A 6 kg wire feeder rides behind a welding robot's elbow. This part carries it from an upright cover.

Distances are behind the cover's face, to the left (+) or right (−) of the wire line, and below that line, in mm:
- Cover threads, M6: 48 right and 45 below; 8 left and 68 below; 60 left and 80 below; 62 left and 45 below.
- The cover must stay free down to 25 below the line, where cables enter.
- Feeder base: flat, 104 below. M6 threads from underneath at 138 and 318 behind, 40 right and 54 left.
- Two 5 mm gussets, 180 long and 52 high, will be welded into the corner above the base level.
- The elbow's drum lies under the shelf: radius 90, its axis crosswise, 200 below the line and 2 in front of the cover's face.
- The feeder's centre is 235 behind; the elbow shakes it with up to 3 g.
- One per robot, 400 a year.

The load hangs 235 mm behind its fixing: 6 × 9.81 × 0.235 ≈ 14 N m at rest and three times that again when shaken. A flat plate would nod, so the shelf is folded from one 5 mm sheet of S355 with three bends.

One bend turns up the tab that meets the cover; it ends 34 mm below the wire line, clear of the cables. The other two turn down lips along the sides, 32 mm deep and 230 mm long, which stiffen the shelf under the feeder. The lips stop 68 mm short of the cover, to clear the elbow's drum. There the welded gussets, which overlap them lengthwise, carry the moment on into the tab.

All bends have a 10 mm inner radius, and the holes are 6.6 mm. The cut edges are broken by 0.25 mm, so that hands are safe and the powder coat holds.

The part in CadQuery (millimetres):

```python
"""Feeder shelf.

x points forward, y to the left and z up. The cover's face is at x = -2.2, and the wire line at y = 0, z = 200.
"""

import cadquery as cq

CLEARANCE = {3: 3.4, 4: 4.5, 5: 5.5, 6: 6.6, 8: 9, 10: 11, 12: 13.5, 16: 18}

GASKET_T = 1.2
GEAR_CASE_X = 14
GEAR_COVER_X, GEAR_COVER_T = GEAR_CASE_X - GASKET_T, 15
FEEDER_TAB_SCREWS = [(-48, 155), (8, 132), (60, 120), (62, 155)]
SHELF_T, SHELF_R = 5, 10  # thickness, inner radius of the bends
SHELF_EDGE = 0.25  # its cut edges are broken by hand, since no tumbler takes it
SHELF_Z, SHELF_X, SHELF_Y, SHELF_LIP, SHELF_TAB = 91, -372, (-68, 82), 32, 166  # depth of the lips; top of the tab
SHELF_LIP_X = (-300, -70)
SHELF_FRONT = GEAR_COVER_X - GEAR_COVER_T
FEEDER_SCREWS = [(x, y) for x in (-320, -140) for y in (-40, 54)]


def bent_shelf():
    t, r, (y0, y1), top = SHELF_T, SHELF_R, SHELF_Y, SHELF_Z + SHELF_T
    front = SHELF_FRONT - r - 2 * t
    part = (
        cq.Workplane("XY", origin=(SHELF_X, y0, SHELF_Z))
        .box(front - SHELF_X, y1 - y0, t, centered=False)
        .edges("|Z and <X")
        .fillet(10)
    )
    tab = (
        cq.Workplane("XZ", origin=(0, y0, 0))
        .moveTo(front, SHELF_Z)
        .lineTo(SHELF_FRONT - r - t, SHELF_Z)
        .tangentArcPoint((SHELF_FRONT, SHELF_Z + r + t), relative=False)
        .lineTo(SHELF_FRONT, SHELF_TAB)
        .lineTo(SHELF_FRONT - t, SHELF_TAB)
        .lineTo(SHELF_FRONT - t, top + r)
        .tangentArcPoint((SHELF_FRONT - t - r, top), relative=False)
        .lineTo(front, top)
        .close()
        .extrude(-(y1 - y0))
    )
    part = part.union(tab)
    for y, way in ((y0, -1), (y1, 1)):  # lips that stiffen it
        inner, outer = y + way * (r + t), y + way * (r + 2 * t)
        lip = (
            cq.Workplane("YZ", origin=(SHELF_LIP_X[0], 0, 0))
            .moveTo(y, top)
            .lineTo(y + way * t, top)
            .tangentArcPoint((outer, top - r - t), relative=False)
            .lineTo(outer, top - SHELF_LIP)
            .lineTo(inner, top - SHELF_LIP)
            .lineTo(inner, SHELF_Z - r)
            .tangentArcPoint((inner - way * r, SHELF_Z), relative=False)
            .lineTo(y, SHELF_Z)
            .close()
            .extrude(SHELF_LIP_X[1] - SHELF_LIP_X[0])
        )
        part = part.union(lip)
    feeder_holes = (
        cq.Workplane("XY", origin=(0, 0, top))
        .pushPoints(FEEDER_SCREWS)
        .circle(CLEARANCE[6] / 2)
        .extrude(-t)
    )
    tab_holes = (
        cq.Workplane("YZ", origin=(SHELF_FRONT, 0, 0))
        .pushPoints(FEEDER_TAB_SCREWS)
        .circle(CLEARANCE[6] / 2)
        .extrude(-t)
    )
    return part.cut(feeder_holes).cut(tab_holes)


result = (
    bent_shelf()
    .faces("%PLANE")
    .filter(lambda f: f.Area() < 1.1 * SHELF_T * f.outerWire().Length() / 2)
    .edges()
    .chamfer(SHELF_EDGE)
)
```
